A robot arm's cables rise through its hollow turning axis, and this part keeps them off the steel edges there. Measured down from the floor of the turret hub, the hub's 36 mm bore runs to 16 mm, with a 1.5 mm chamfer at the top. The reducer's 36 mm bore follows from 16.5 to 86 mm and turns with the hub. Screw heads on the hub floor leave a free circle of 43.5 mm. The bundle of eight cables is 29 mm across, twists by up to 165° each way and must not be pinched. The part must stay put without screws, in a dry place with some grease about; 200 are needed a year.

The cables rub as they twist, so the surface should be slippery and smooth. Acetal is harder than their jackets, but they slide on it with little friction, and at 200 a year it is turned from bar.

The bore is 32 mm, which leaves the 29 mm bundle 3 mm of room. The tube is 35.8 mm outside, so it slides through the reducer with 0.2 mm of play and a 1.9 mm wall. Only the top 11 mm is larger, at 36.08 mm. That band presses into the hub and holds the liner, and a short taper leads it in.

A flange 42 mm across and 2 mm thick sets the depth. It covers the hub's chamfer and clears the screw heads by 0.75 mm all round. The tube is 90 mm long, so it ends 4 mm below the reducer and no cable touches the steel rim. The bore's mouths are chamfered, 1.5 mm above and 1 mm below.

The part in OpenSCAD (millimetres):

```openscad
// Bore liner. Keeps the harness off the steel of hub and reducer. Its flange lies on the hub's floor, z = 0.

$fn = 96;

LEAD = 0.5;
BASE_BORE = 36;
HUB_FLOOR = 12;
LINER_ID = 32;
LINER_L = 90;
LINER_FLANGE = 42;
LINER_T = 2;
LINER_PRESS = 0.08;

seat = BASE_BORE + LINER_PRESS;
tube = BASE_BORE - 0.2;

module liner() {
    rotate_extrude()
        polygon([
            [LINER_ID / 2, 1 - LINER_L],
            [LINER_ID / 2 + 1, -LINER_L],
            [tube / 2 - LEAD, -LINER_L],
            [tube / 2, LEAD - LINER_L],
            [tube / 2, -HUB_FLOOR],
            [seat / 2, 1 - HUB_FLOOR],
            [seat / 2, 0],
            [LINER_FLANGE / 2, 0],
            [LINER_FLANGE / 2, LINER_T - 0.3],
            [LINER_FLANGE / 2 - 0.3, LINER_T],
            [LINER_ID / 2 + 1.5, LINER_T],
            [LINER_ID / 2, LINER_T - 1.5]
        ]);
}

liner();
```
